- Ties the two rear wheel drives of a small robot together, carries its drive board, and walls off the battery.
- Datum: ground, midway between the wheels; x forward, z up.
- Drive plates: tops at z 102, M3 threads at x -116 and -134, y ±118.5. Side force at the tyre puts 7 N m of tipping on each.
- Floor: upper face at z 41.5, M4 screws from below at x -54, y ±80. Tub walls from y ±122 to ±123.5, up to z 101 beside the drives.
- Battery's rear face at x -38. Motors below reach z 87.3; they lie at x -106 to -144, y ±4 to ±115, and down to z 48.8.
- Drive board: 94 x 164 mm, centred at x -94; six M3 at x ±41 and y 0, ±77 from its centre, underside at z 112.
- Splash guard: M3 screws at x -74 and -128, y ±95.
- One motor lead a side passes at y ±90, z 63, in a grommet for a 28 mm hole.
- Spray enters through tail vents at x -174, y ±62, z 75 to 101, and must not reach the motors.
- Quantity: 100 a year.

Tying the drives at top and bottom turns their tipping moment into a push and a pull: 7 N m over the 62 mm from floor to tray is about 110 N. One bent channel does this. Its web stands at x -42, a 20 mm foot is screwed to the floor, and a tray at z 103.5 is screwed down on both drive plates.

I make it from 1.52 mm 5052, laser-cut, bent and anodised. The tray widens into ears only over the drive plates, where it passes above the tub's walls and ends 0.6 mm short of their outer faces.

Six 10 mm clinch standoffs lift the board to z 112, and clinch nuts take the guard and floor screws.

At its rear end the tray turns down to z 60, over y ±103. This apron hangs 20.6 mm in front of the row of vents and stops direct spray before the motors. One that ended at z 68 and y ±68 would stop level spray only: spray that slants down by more than 19° could pass under it, spray that slants outward by more than 16° could pass its ends, and both could hit the motors. To pass under this one, spray must slant down by 36°, and then it runs 3 mm below the round motors. To pass an end it must slant outward by 63°, and then it is at y ±119 when it reaches x -144, outside the motors' y ±115. That closes both straight paths. The web has one large window and the tray two.

CAD program (FreeCAD, mm):

```python
"""Rear cross member. Carries the drive board; its apron keeps direct spray from the vents off the motors"""

import FreeCAD as App
import Part
from FreeCAD import Vector
from math import sqrt

SIDES = (1, -1)
ENDS = (1, -1)
SHEET_T = 1.52  # stock gauge of the hull; bends to an inner radius of its thickness
GUARD_SCREW_OUT = 7
GUARD_SCREW_IN = 10
CORNER_R = 2
M3_CLEAR = 3.4
CLINCH_HOLE = {3: 4.2, 4: 5.4}  # self-clinching nuts and standoffs
GROMMET_HOLE = 28
WHEELBASE = 250
TYRE_D = 136
AXLE_Z = TYRE_D / 2
BELLY_Z, WALL_Y = 40, 125
INNER_Y = WALL_Y - SHEET_T
TUB_X = 149
TUB_SHOULDER_X = 100
CROSS_REAR_X, CROSS_Y, CROSS_FOOT, TRAY_END_X = -42, 113, 20, 152
FOOT_SCREW_IN, FOOT_SCREW_Y = 12, 80
LEAD_HOLE_Y, LEAD_HOLE_Z, WEB_WINDOW = 90, 63, (120, 30)
APRON_Y, APRON_Z = 103, 60  # the rear tray's end hangs behind the vents, and past them far enough to stop slanting spray
TRAY_WINDOWS = ((64, 60), [(-94, 38), (-94, -38)])  # size and places, under drive board
PLATE_T = 7
PLATE_TOP = 34
TRAY_SCREW_X = 9
MOTOR_Y = INNER_Y - SHEET_T - PLATE_T
TRAY_Z = AXLE_Z + PLATE_TOP + SHEET_T
FLOOR_Z = BELLY_Z + SHEET_T
BOARD_X = -94
BOARD_HOLES = [(x * 41, y) for x in ENDS for y in (-77, 0, 77)]
GUARD_Y = 88
GUARD_FOOT_X = (-138, -64)
BEND_R = 2 * SHEET_T  # outer radius


def both_sides(half):
    """A symmetric outline from its left half."""
    return [*half, *((x, -y, z) for x, y, z in reversed(half))]


def flat(corners, inward, rounded=()):
    """One flat of a bent sheet, from the corners of its outer face."""
    points = [Vector(*c) for c in corners]
    depth = Vector(*inward) * SHEET_T
    solid = Part.Face(Part.makePolygon(points + points[:1])).extrude(depth)
    if rounded:
        middles = [Vector(*c) + depth * 0.5 for c in rounded]
        edges = [e for e in solid.Edges if any((e.CenterOfMass - m).Length < 1e-4 for m in middles)]
        solid = solid.makeFillet(CORNER_R, edges)
    return solid


def bend(x, z, way_x, way_z, half_width):
    """The bend between two flats, at an inner radius of one thickness."""
    def arc_points(r):
        return [Vector(x + way_x * r * u, -half_width, z + way_z * r * v)
                for u, v in ((1, 0), (sqrt(0.5), sqrt(0.5)), (0, 1))]

    a, b, c = arc_points(BEND_R)
    p, q, r = arc_points(BEND_R - SHEET_T)
    profile = Part.Wire([
        Part.Arc(a, b, c).toShape(),
        Part.LineSegment(c, r).toShape(),
        Part.Arc(r, q, p).toShape(),
        Part.LineSegment(p, a).toShape()])
    return Part.Face(profile).extrude(Vector(0, 2 * half_width, 0))


def pierce(spots, d, out, reach=2 * SHEET_T + 0.5):
    """Holes through the sheet that lies at these places."""
    out = Vector(*out)
    return [Part.makeCylinder(d / 2, 2 * reach, Vector(*s) - out * reach, out) for s in spots]


def rounded_window(centre, size, r=8):
    """A block with rounded corners, to be cut through the sheet along its shortest side."""
    block = Part.makeBox(*size, Vector(*centre) - Vector(*size) * 0.5)
    return block.makeFillet(r, [e for e in block.Edges if abs(e.Length - min(size)) < 1e-6])


x, ear_y = CROSS_REAR_X, INNER_Y - 0.6
bend_x, apron_bend_x = x - BEND_R, -TRAY_END_X + BEND_R
foot_bend_z, top_bend_z = FLOOR_Z + BEND_R, TRAY_Z - BEND_R

web = flat(both_sides([(x, CROSS_Y, foot_bend_z), (x, CROSS_Y, top_bend_z)]), (-1, 0, 0))

foot_end = both_sides([(x - CROSS_FOOT, CROSS_Y, FLOOR_Z)])
foot = flat([(bend_x, -CROSS_Y, FLOOR_Z), (bend_x, CROSS_Y, FLOOR_Z), *foot_end], (0, 0, 1), foot_end)

# the slanting end of each ear stops where the apron's bend begins
tray_end_y = CROSS_Y - 10
ear_end_y = tray_end_y + BEND_R * (ear_y - tray_end_y) / (TRAY_END_X - (TUB_X - 1))
ear = [(-(TUB_SHOULDER_X - 15), CROSS_Y, TRAY_Z), (-TUB_SHOULDER_X, ear_y, TRAY_Z), (-(TUB_X - 1), ear_y, TRAY_Z)]
tray = both_sides([(bend_x, CROSS_Y, TRAY_Z), *ear, (apron_bend_x, ear_end_y, TRAY_Z)])
top = flat(tray, (0, 0, -1), both_sides(ear))

apron_end = both_sides([(-TRAY_END_X, APRON_Y, APRON_Z)])
apron = flat([(-TRAY_END_X, -APRON_Y, top_bend_z), (-TRAY_END_X, APRON_Y, top_bend_z), *apron_end], (1, 0, 0), apron_end)

member = web.multiFuse([
    bend(bend_x, foot_bend_z, 1, -1, CROSS_Y),
    foot,
    bend(bend_x, top_bend_z, 1, 1, CROSS_Y),
    top,
    bend(apron_bend_x, top_bend_z, -1, 1, APRON_Y),
    apron]).removeSplitter()

foot_nuts = [(x - FOOT_SCREW_IN, side * FOOT_SCREW_Y, FLOOR_Z) for side in SIDES]
standoffs = [(BOARD_X + hole_x, hole_y, TRAY_Z) for hole_x, hole_y in BOARD_HOLES]
rear, front = GUARD_FOOT_X
guard_nuts = [(guard_x, side * (GUARD_Y + GUARD_SCREW_OUT), TRAY_Z)
              for guard_x in (rear + GUARD_SCREW_IN, front - GUARD_SCREW_IN) for side in SIDES]
tray_screws = [(-WHEELBASE / 2 + way * TRAY_SCREW_X, side * (MOTOR_Y + PLATE_T / 2), TRAY_Z) for side in SIDES for way in ENDS]
lead_holes = [(x, side * LEAD_HOLE_Y, LEAD_HOLE_Z) for side in SIDES]
window, places = TRAY_WINDOWS

cuts = [
    *pierce(foot_nuts, CLINCH_HOLE[4], (0, 0, 1)),
    *pierce(standoffs + guard_nuts, CLINCH_HOLE[3], (0, 0, 1)),
    *pierce(tray_screws, M3_CLEAR, (0, 0, 1)),
    *pierce(lead_holes, GROMMET_HOLE, (1, 0, 0)),
    rounded_window((x, 0, (FLOOR_Z + TRAY_Z) / 2), (4 * SHEET_T, *WEB_WINDOW)),
    *(rounded_window((*spot, TRAY_Z), (*window, 4 * SHEET_T)) for spot in places)]
for tool in cuts:
    member = member.cut(tool)

result = member
Part.show(result)
```
